This cover closes the rear of a 20 mm air cylinder and bolts it to a machine. Heights run from its outer face, z = 0, toward the piston.

- Barrel: joint face at z = 12, 35.1 mm square, bore 20; T-slots on three sides (mouth 5.4, inside 6.8) must run on through the cover.
- Four M8 screws on a 22 mm square, heads 10.5 x 4.7, entering the barrel by 8 of their 15 mm; heads below the face.
- Machine: centring recess 9 H9, 2 deep; its four M5 screws go into threads inside the M8 screws.
- Air: M5 port on top, 6 from the face and 2.6 off centre, for a 4 mm stud.
- O-ring 18 x 1 against the bore.
- Rubber bumper 13.3 x 2 with a 1.5 mm vent hole in its middle, its free face at z = 6; a 9.7 mm nose strikes it with up to 2 kN and sinks in 0.4.
- Cushion boss 12 across; its seal is 15.2 across and 1.7 thick, must float 0.3, and needs backing close to the boss.
- Piston flange stops at z = 15 before the bumper gives.
- 15 bar proof; 10,000 a year.

The outline with its slots is constant along the length, so I saw the blank from extruded 6063. Spigot, recess and grooves are then turned in one chucking, which keeps seal and bumper true to the bore.

The spigot is 19.95 across and ends at z = 14.2. That leaves 0.8 to the flange, and 0.4 once the bumper has given. Its O-ring groove leaves 0.75 to the bore, which squeezes the 1 mm cord by a quarter.

The recess is 12.5 across, so its rim backs the cushion seal to 0.25 from the boss. The seal's groove is 15.6 x 2, which leaves it 0.3 of float. The bumper sits in a 13.7 groove behind the narrower recess, which keeps it in.

Screw seats 5 deep sink the heads by 0.3. Between centring recess and bumper, 1.9 mm of floor remains. With 2 kN on 72 mm² it sees about 0.75 × 28 × (4.5 / 1.9)² = 118 MPa, below the alloy's yield. A 2 mm air drilling slants 20° to miss the bumper.

CAD program (CadQuery, mm):

```python
"""Rear cover."""

import math
import cadquery as cq

BORE = 20
WIDTH = 35.5
COVER_L = 12
MOUNT_PITCH = 22  # ISO 21287 mounting square
PITCH = {4: 0.7, 5: 0.8, 6: 1, 8: 1}  # of each thread; the M8 is fine
CORE = {m: round(m - p, 1) for m, p in PITCH.items()}
DRILL_POINT = 118
TAP_LEAD, CHIP_ROOM = 2.5, 1.5  # pitches beyond the full thread of a blind hole, and beyond the tap
EDGE = 0.15  # edge break
LEAD = 0.3  # lead-in chamfer
BORE_FIT = 0.05  # comes off the spigot
RELIEF_R = 12  # the side faces curve in toward the corners
RELIEF_FROM = 11.2
CORNER_R = 1
SLOT_ANGLES = (0, 180, 270)  # T-slots for 8 mm proximity switches
SLOT_FLOOR, SLOT_LIP = 11.9, 15.35  # from the axis
SLOT_W, SLOT_MOUTH = 6.8, 5.4
SLOT_FLOOR_R, SLOT_EDGE_R, SLOT_LIP_R = 0.7, 0.4, 0.2
SPIGOT_L = 2.2
RING_GROOVE_W, RING_GROOVE_DEPTH = 1.3, 0.75  # squeezes the cord by a quarter
RING_GROOVE_AT = 0.4  # from the joint face
RECESS_D = 12.5  # its rim is the cushion seal's seat, and backs it to 0.25 from the boss
CUSHION_MOUTH_D = 13.6
CUSHION_GROOVE_D, CUSHION_GROOVE_W = 15.6, 2  # the seal floats in it, 0.2 a side and 0.3 along
RETAINING_LIP = 0.8  # in front of the cushion seal
COLLAR_SEAT_DEPTH = 5
COLLAR_HOLE_D = 8.4  # ISO 273 fine
PORT_M = 5  # ISO 16030 port
PORT_OFFSET, PORT_AT = 2.6, 6
PORT_THREAD_L = 4.5  # full thread, for a stud of 4
AIRWAY_D, AIRWAY_L = 2, 13.5
AIRWAY_SLANT, AIRWAY_SHIFT = 20, 0.8  # the airway passes the rear bumper
REAR_SEAT_D = 11  # for the heads of the collar screws; one passes the port's thread
CENTRING_D, CENTRING_DEPTH = 9, 2.1  # ISO 21287 centring recess
REAR_FLOOR_T = 4
REAR_BUMPER_D = 13.3
REAR_BUMPER_T = 2
BULGE_ROOM = 0.4  # on the rear bumper's diameter; beyond it the groove's wall backs the bumper
HALF = WIDTH / 2
COVER_TOP = COVER_L + SPIGOT_L
SPIGOT_D = BORE - BORE_FIT
RING_GROOVE_D = BORE - 2 * RING_GROOVE_DEPTH
CUSHION_GROOVE_AT = COVER_TOP - RETAINING_LIP - CUSHION_GROOVE_W
BUMPER_GROOVE_D = REAR_BUMPER_D + BULGE_ROOM


def profile():
    """The extruded outline with its three sensor slots."""
    top_end = HALF - RELIEF_R + math.sqrt(RELIEF_R**2 - (HALF - RELIEF_FROM) ** 2)
    body = (
        cq.Workplane("XY")
        .lineTo(HALF, 0)
        .lineTo(HALF, RELIEF_FROM)
        .tangentArcPoint((top_end, HALF), relative=False)
        .lineTo(0, HALF)
        .close()
        .extrude(COVER_L)
        .mirror("XZ", union=True)
        .mirror("YZ", union=True)
    )
    floor = cq.Workplane("XY", origin=(SLOT_FLOOR, 0, 0))
    slot = floor.box(SLOT_LIP - SLOT_FLOOR, SLOT_W, COVER_L, centered=(False, True, False)).union(
        floor.box(HALF, SLOT_MOUTH, COVER_L, centered=(False, True, False))
    )
    for angle in SLOT_ANGLES:
        body = body.cut(slot.rotate((0, 0, 0), (0, 0, 1), angle))
    for out, across, radius in (
        (HALF, top_end, CORNER_R),
        (SLOT_FLOOR, SLOT_W / 2, SLOT_FLOOR_R),
        (SLOT_LIP, SLOT_W / 2, SLOT_EDGE_R),
        (SLOT_LIP, SLOT_MOUTH / 2, SLOT_LIP_R),
        (HALF, SLOT_MOUTH / 2, SLOT_EDGE_R),
    ):
        body = (
            body.edges("|Z")
            .filter(lambda e: math.dist(sorted((abs(e.Center().x), abs(e.Center().y))), (across, out)) < 0.001)
            .fillet(radius)
        )
    return body


def disc(d, start, width):
    """A round disc about Z, to cut a groove."""
    return cq.Workplane("XY", origin=(0, 0, start)).circle(d / 2).extrude(width)


def turned(points):
    """A half section (radius, height) revolved about Y."""
    return cq.Workplane("XY").polyline(points).close().revolve(360, (0, 0), (0, 1))


def point_length(d):
    return d / 2 * math.tan(math.radians(90 - DRILL_POINT / 2))


def drilling(d, depth):
    """A drilled hole that goes down from the origin and ends in the drill's point."""
    return turned([(0, 0), (d / 2, 0), (d / 2, -depth), (0, -depth - point_length(d))])


def tap_depth(m, thread_l):
    return thread_l + TAP_LEAD * PITCH[m]


def core_depth(m, thread_l):
    return tap_depth(m, thread_l) + CHIP_ROOM * PITCH[m]


def blind_thread(m, thread_l):
    """A countersunk blind hole that goes down from the origin, with thread_l of full thread."""
    tapped, drilled = tap_depth(m, thread_l), core_depth(m, thread_l)
    point = drilled + point_length(CORE[m])
    return turned([(0, 0), (m / 2 + EDGE, 0), (m / 2, -EDGE), (m / 2, -tapped), (CORE[m] / 2, -tapped), (CORE[m] / 2, -drilled), (0, -point)])


def is_rim(edge, z, d):
    """Whether this is a round edge of diameter d at height z."""
    return abs(edge.Center().z - z) < 0.001 and abs(2 * edge.radius() - d) < 0.001


# z runs from the outer face to the spigot's end
cover = (
    profile()
    .faces("<Z")
    .edges()
    .chamfer(EDGE)
    .faces(">Z")
    .workplane(origin=(0, 0, COVER_L))
    .circle(SPIGOT_D / 2)
    .extrude(SPIGOT_L)
)
ring_groove = (
    cq.Workplane("XY", origin=(0, 0, COVER_L + RING_GROOVE_AT))
    .circle(BORE / 2)
    .circle(RING_GROOVE_D / 2)
    .extrude(RING_GROOVE_W)
)
cover = (
    cover.cut(ring_groove)
    .faces(">Z")
    .workplane(origin=(0, 0, COVER_TOP))
    .cboreHole(RECESS_D, CUSHION_MOUTH_D, RETAINING_LIP, depth=COVER_TOP - REAR_FLOOR_T)
    .cut(disc(CUSHION_GROOVE_D, CUSHION_GROOVE_AT, CUSHION_GROOVE_W))
    .faces("<Z")
    .workplane(origin=(0, 0, 0))
    .rarray(MOUNT_PITCH, MOUNT_PITCH, 2, 2)
    .cboreHole(COLLAR_HOLE_D, REAR_SEAT_D, COLLAR_SEAT_DEPTH)
)
cover = (
    cover.edges("%CIRCLE")
    .filter(lambda e: is_rim(e, 0, REAR_SEAT_D) or is_rim(e, COVER_TOP, SPIGOT_D) or is_rim(e, COVER_TOP, CUSHION_MOUTH_D))
    .chamfer(EDGE)
)

port = blind_thread(PORT_M, PORT_THREAD_L).translate((-PORT_OFFSET, HALF, PORT_AT))
airway = (
    drilling(AIRWAY_D, AIRWAY_L)
    .rotate((0, 0, 0), (1, 0, 0), -AIRWAY_SLANT)
    .translate((-PORT_OFFSET, HALF, PORT_AT - AIRWAY_SHIFT))
)
cover = cover.cut(port).cut(airway)

cover = (
    cover.cut(disc(BUMPER_GROOVE_D, REAR_FLOOR_T, REAR_BUMPER_T))
    .cut(disc(CENTRING_D, 0, CENTRING_DEPTH))
    .edges("%CIRCLE")
    .filter(lambda e: is_rim(e, 0, CENTRING_D))
    .chamfer(LEAD)
)

result = cover
```
